- Cross pin at one side joint of a car scissor jack. It joins a lower and an upper arm and takes the pull of the jack's screw.
- Datum: the joint's axis, midway between front and back. The ears of the upper arm lie 14.45 to 16.95 mm from the middle, those of the lower arm 17.25 to 19.75 mm.
- Both ears on one side have holes of 24.2 mm, both on the other 15.2 mm.
- The screw, 11.9 mm thick, passes square through the middle and turns there.
- On the outer side a hardened 24 mm washer presses 8 mm from the axis, with up to 25.6 kN. On the inner side a tube, 15 mm outside and 12.2 mm inside, pushes with up to 14.4 kN when the jack is wound tight shut; its end stands 8.2 mm from the axis.
- The arms turn on it through 53 degrees.
- 200,000 a year; greased, in a damp boot.

The unequal holes let a stepped pin go in from one side. It is cold-headed from 23MnB4: a 26 mm flange, a 24 mm body and a 15 mm tail. The steps fall one way, as heading asks. The tail's end is hollow and is flared to 17 mm at assembly, with 0.3 mm of end play so that the arms turn freely.

Two flats, 8 mm from the axis, are formed in the die. One seats the washer and the other faces the tube with 0.2 mm of play. Each is 17.9 mm wide, so the washer overhangs by about 3 mm a side.

The cross hole is drilled to 12.2 mm, which passes the screw. It also makes the weakest section. Half the pull on a lever of about 10.9 mm bends it: 12.8 kN × 10.9 mm / 353 mm³ is 395 MPa. That is high for unhardened bolt steel, so this piece needs a load test first.

The model, in FreeCAD:

```python
"""Plain trunnion."""

import math

import FreeCAD as App
import Part
from FreeCAD import Vector

PLAY = 0.3  # between walls
ARM_T = 2.5
LOWER_W = 39.5
UPPER_W = LOWER_W - 2 * (ARM_T + PLAY)
EDGE_R = 0.5
TRUNNION_D, TAIL_D = 24, 15
SHOULDER_Y = UPPER_W / 2 - ARM_T - PLAY / 2
FLANGE_D, FLANGE_H, DISH_D, DISH_H = 26, 3, 16, 2
FLARE_D, FLARE_H, CONE_D, CONE_H = 17, 2.2, 13, 4.5
SEAT, SCREW_HOLE = 8, 12.2  # the plain trunnion's flats, from its axis, and its cross hole


def turned(profile):
    """A solid of revolution from corners (radius, place along the axis), with a third number where they are rounded."""
    points = [Vector(corner[0], 0, corner[1]) for corner in profile]
    edges = []
    last = points[0]
    for i in range(1, len(points)):
        point = points[i]
        if len(profile[i]) > 2:
            radius = profile[i][2]
            back = (points[i - 1] - point).normalize()
            ahead = (points[(i + 1) % len(points)] - point).normalize()
            inward = (back + ahead).normalize()
            half = back.getAngle(ahead) / 2
            start = point + back * (radius / math.tan(half))
            middle = point + inward * (radius / math.sin(half) - radius)
            end = point + ahead * (radius / math.tan(half))
            edges.append(Part.LineSegment(last, start).toShape())
            edges.append(Part.Arc(start, middle, end).toShape())
            last = end
        else:
            edges.append(Part.LineSegment(last, point).toShape())
            last = point
    edges.append(Part.LineSegment(last, points[0]).toShape())
    return Part.Face(Part.Wire(edges)).revolve(Vector(0, 0, 0), Vector(0, 0, 1), 360)


def trunnion():
    """A trunnion along z, its dished flange up and its hollow tail flared."""
    face = (LOWER_W + PLAY) / 2
    top, end = face + FLANGE_H, -face - FLARE_H
    body = [(0, top - DISH_H), (DISH_D / 2 - EDGE_R, top - DISH_H, EDGE_R), (DISH_D / 2, top), (FLANGE_D / 2, top, EDGE_R), (FLANGE_D / 2, face),
            (TRUNNION_D / 2, face), (TRUNNION_D / 2, -SHOULDER_Y, EDGE_R), (TAIL_D / 2, -SHOULDER_Y)]
    flared = [(TAIL_D / 2, -face), (FLARE_D / 2, -face), (FLARE_D / 2, end, 2 * EDGE_R), (CONE_D / 2, end)]
    return turned(body + flared + [(0, CONE_H - FLARE_H - face)])


def flatted_trunnion():
    """Two like flats between the ears: one for the washer, the other for the tube."""
    height = UPPER_W - 2 * ARM_T
    flats = [
        Part.makeBox(TRUNNION_D, TRUNNION_D, height, Vector(x, -TRUNNION_D / 2, -height / 2))
        for x in (-SEAT - TRUNNION_D, SEAT)
    ]
    return trunnion().cut(flats)


screw_hole = Part.makeCylinder(SCREW_HOLE / 2, 2 * TRUNNION_D, Vector(-TRUNNION_D, 0, 0), Vector(1, 0, 0))

result = flatted_trunnion().cut(screw_hole).removeSplitter()
Part.show(result)
```
